- Carries the tool drive at the front of a robot's wrist.
- Datum: the wrist's centre; x forward along the tool axis.
- Wrist body: front face 65 × 66 at x = 41, with a Ø36 bore and M4 threads at (±27, ±27).
- Reducer: case Ø56, seated at x = 53, six M3 on a 50 circle.
- Its 8 mm input shaft runs back to a bevel gear, in two 8 × 19 × 6 bearings at x = 25 to 31 and 46.5 to 52.5.
- A sealing ring with an M62 × 1 male thread closes the front against a face at x = 79.
- The wrist swings between forearm cheeks 70 mm apart.
- Up to 28 N m of bending.
- IP67, above open vessels; wiped daily with alcohol and peroxide.
- 300 a year.

This piece works over open vessels, so it is bare 316 stainless, with no paint to chip. It is turned from bar, which puts the pilot, both bearing seats, the reducer's seat and the thread on one axis.

At the back, a 35.97 mm pilot with an O-ring groove enters the wrist body. A 24 mm spigot behind it holds the inner bearing. The second bearing sits just behind the reducer, 15.5 mm from the first. The bore between them narrows to 16.5 mm and gives each outer ring a shoulder.

The foot is milled to 65 × 66 mm, to match the body. Steps in its corners leave 3 mm under the four screw heads. At 28 N m, two screws 54 mm from the other pair carry about 260 N each, which is little for M4.

The barrel is 67 mm across, so 1.5 mm stays free at each cheek.

The model, in CadQuery:

```python
"""Nose."""

import cadquery as cq

CLEARANCE = {4: 4.5}
LEAD_IN = 0.5
SLIP = 0.03
PRESS = 0.02
GROOVE_WIDTH, SQUEEZED = {1: 1.5}, 0.78  # for an O-ring's cord; the share of it that the groove's depth leaves
TICK, TICK_LENGTH, TICK_DEPTH = 1.984, 5, 0.4  # a zero mark: its cutter, length, and depth in a machined face

REDUCER_6_CASE = (56, 50, 3, 6)  # diameter, bolt circle, screws and their number
BEARING_698 = (8, 19, 6)
SHOULDER_698 = 16.5
WRIST_WIDTH = 65
WRIST_HEIGHT = 66
WRIST_FRONT = 41
NOSE_PILOT = 36
NOSE, NOSE_NECK, NOSE_X, NOSE_SCREWS = 67, 57, (47, 52, 79), 54  # the screws stand in a square of this side
NOSE_SCREW_X, NOSE_RECESS = 44, 7.938  # floor of the steps in the foot's corners, and the cutter that leaves them
NOSE_SPIGOT, NOSE_SEAT, NOSE_THREAD = (24, 25), 53, (62, 1, 72)  # diameter and end; floor for reducer 6; thread, pitch, start


def turned(outline):
    """Revolves an outline of (diameter, x) about the x axis."""
    return cq.Workplane("XY").polyline([(x, d / 2) for d, x in outline]).close().revolve(360, (0, 0, 0), (1, 0, 0))


def across(level):
    """The plane square to the x axis, whose sketch coordinates are y and z."""
    return cq.Workplane("YZ", origin=(level, 0, 0))


NOSE_TICK = ((NOSE + TICK) / 2 - TICK_DEPTH, 0)
SEAT_698 = BEARING_698[1] - PRESS / 2
NOSE_BEARINGS_X = (NOSE_SPIGOT[1] + BEARING_698[2], NOSE_SEAT - LEAD_IN - BEARING_698[2])  # their inner faces; the shaft's collar and the mitre gear close the pair
NOSE_GLAND = (round(NOSE_PILOT - 2 * SQUEEZED, 1), WRIST_FRONT - 1 - GROOVE_WIDTH[1], WRIST_FRONT - 1)  # root diameter and ends
NOSE_CORNERS = 90  # the foot's corners are turned to this diameter
NOSE_OUTSIDE = [
    (NOSE_SPIGOT[0] - 1, NOSE_SPIGOT[1]),
    (NOSE_SPIGOT[0], NOSE_SPIGOT[1] + 0.5),
    (NOSE_SPIGOT[0], WRIST_FRONT - 5),
    (NOSE_PILOT - SLIP - 1, WRIST_FRONT - 5),
    (NOSE_PILOT - SLIP, WRIST_FRONT - 4.5),
    (NOSE_PILOT - SLIP, WRIST_FRONT),
    (NOSE_CORNERS, WRIST_FRONT),
    (NOSE_CORNERS, NOSE_X[0]),
    (NOSE_NECK, NOSE_X[0]),
    (NOSE_NECK, NOSE_X[0] + 2),
    (NOSE, NOSE_X[1] + 1),
    (NOSE, NOSE_X[2] - 0.5),
    (NOSE - 1, NOSE_X[2]),
]
NOSE_INSIDE = [
    (NOSE_THREAD[0], NOSE_X[2]),
    (NOSE_THREAD[0], NOSE_THREAD[2] - 2.5),
    (REDUCER_6_CASE[0] + 1, NOSE_THREAD[2] - 2.5),
    (REDUCER_6_CASE[0], NOSE_THREAD[2] - 3),
    (REDUCER_6_CASE[0], NOSE_SEAT),
    (BEARING_698[1] + 1, NOSE_SEAT),
    (SEAT_698, NOSE_SEAT - LEAD_IN),
    (SEAT_698, NOSE_BEARINGS_X[1]),
    (SHOULDER_698, NOSE_BEARINGS_X[1]),
    (SHOULDER_698, NOSE_BEARINGS_X[0]),
    (SEAT_698, NOSE_BEARINGS_X[0]),
    (SEAT_698, NOSE_SPIGOT[1] + 0.5),
    (BEARING_698[1] + 1, NOSE_SPIGOT[1]),
]

nose = turned(NOSE_OUTSIDE + NOSE_INSIDE)

# O-ring groove in the pilot
root, start, end = NOSE_GLAND
nose = nose.cut(turned([(root, start), (NOSE_PILOT + 1, start), (NOSE_PILOT + 1, end), (root, end)]))

# the foot's flats
nose = nose.cut(across(WRIST_FRONT).rect(100, 100).rect(WRIST_WIDTH, WRIST_HEIGHT).extrude(NOSE_X[0] - WRIST_FRONT))

# steps in the foot's corners, and their screw holes
step = (NOSE_SCREWS + NOSE_RECESS) / 2
spacing = 2 * NOSE_SCREWS - step
nose = nose.cut(
    across(NOSE_SCREW_X)
    .rarray(spacing, spacing, 2, 2)
    .rect(step, step)
    .extrude(NOSE_X[0] - NOSE_SCREW_X)
    .edges("|X")
    .fillet(NOSE_RECESS / 2)
)
nose = nose.cut(
    across(NOSE_SCREW_X)
    .rarray(NOSE_SCREWS, NOSE_SCREWS, 2, 2)
    .circle(CLEARANCE[4] / 2)
    .extrude(WRIST_FRONT - NOSE_SCREW_X)
)

# the reducer's screws, half a step off the axes
for d, depth in ((3, 7), (2.5, 9)):
    nose = nose.cut(
        across(NOSE_SEAT)
        .polarArray(REDUCER_6_CASE[1] / 2, 180 / REDUCER_6_CASE[3], 360, REDUCER_6_CASE[3])
        .circle(d / 2)
        .extrude(-depth)
    )

# zero mark
nose = nose.cut(across(NOSE_X[2]).center(*NOSE_TICK).circle(TICK / 2).extrude(-TICK_LENGTH))

result = nose
```
